- Keeps a battery pack from sliding sideways on a mobile robot's floor plate.
- The pack measures 155 mm across, 195 mm along and 75 mm high, and weighs 4.3 kg. Datum: the pack's centre on the floor.
- Two clamps hold its ends. Each has a foot 100 mm wide, from 98 to 122 mm along, with M5 screws at 35 mm to either side and 113 mm along. The screws go on into nuts in the floor plate, through this part.
- Sideways room: suspension towers stand 87 mm from the centre line.
- Lengthways room: 124 mm to the front, where a hatch opens, and 128 mm to the rear.
- Load: 3 g sideways in a van, about 130 N.
- Dry, inside the body; 1,000 a year.

A shallow U does the job: a floor under the pack and a low wall on each side. It is laser cut from 1.2 mm DC01, bent twice and zinc plated.

The inside is 158 mm wide, which gives the pack 1.5 mm a side, and the outside is 160.4 mm, clear of the towers. The walls are 20 mm high. If the whole 130 N acts at a wall's top edge along the pack's 195 mm, the bend sees 130 × 18.8 / 46.8 = 52 MPa, so thicker sheet isn't needed.

The tray is 244 mm long, so that its ends lie under the clamps' feet. Four 5.5 mm holes at ±35 and ±113 mm let the clamps' own screws hold it, and it needs none of its own. The ends stay open because the clamps stop the pack there.

The part in build123d (millimetres):

```python
"""Battery tray."""

from build123d import *

SKIN = 1.2
CLEAR = {3: 3.4, 4: 4.5, 5: 5.5, 6: 6.6}


def grid(dx, dy, x=0, y=0):
    return [(x + i * dx, y + j * dy) for j in (-1, 1) for i in (-1, 1)]


BATTERY = (155, 195, 75)
HOLDER_FOOT = 122
HOLDER_HOLES = grid(35, 113)


def holes(spots, d, plane=Plane.XY, depth=None):
    """Holes square to plane in the part being built: through all, or depth to each side of it."""
    with Locations(plane), Locations(*spots):
        Hole(d / 2, depth)


def folded(line, t, plane, r=None):
    """The section of a sheet t thick that lies to the left of line, bent with inner radius r at each corner."""
    near = [Vector(p) for p in line]
    ways = [(b - a).normalized() for a, b in zip(near, near[1:])]
    lefts = [Vector(-way.Y, way.X) for way in ways]
    mitres = [lefts[0], *((a + b) / (1 + a.dot(b)) for a, b in zip(lefts, lefts[1:])), lefts[-1]]
    far = [p + mitre * t for p, mitre in zip(near, mitres)]
    with BuildSketch(plane) as section:
        Polygon(*near, *far[::-1], align=None)
        for k in range(1, len(near) - 1):
            inner, outer = (far[k], near[k]) if ways[k - 1].cross(ways[k]).Z > 0 else (near[k], far[k])
            fillet(section.vertices().sort_by_distance(inner)[0], r or t)
            fillet(section.vertices().sort_by_distance(outer)[0], (r or t) + t)
    return section.sketch


side = BATTERY[0] / 2 + 1.5 + SKIN
with BuildPart() as tray:
    extrude(folded([(-side, 20), (-side, 0), (side, 0), (side, 20)], SKIN, Plane.XZ), HOLDER_FOOT, both=True)
    holes(HOLDER_HOLES, CLEAR[5])

result = tray.part
```
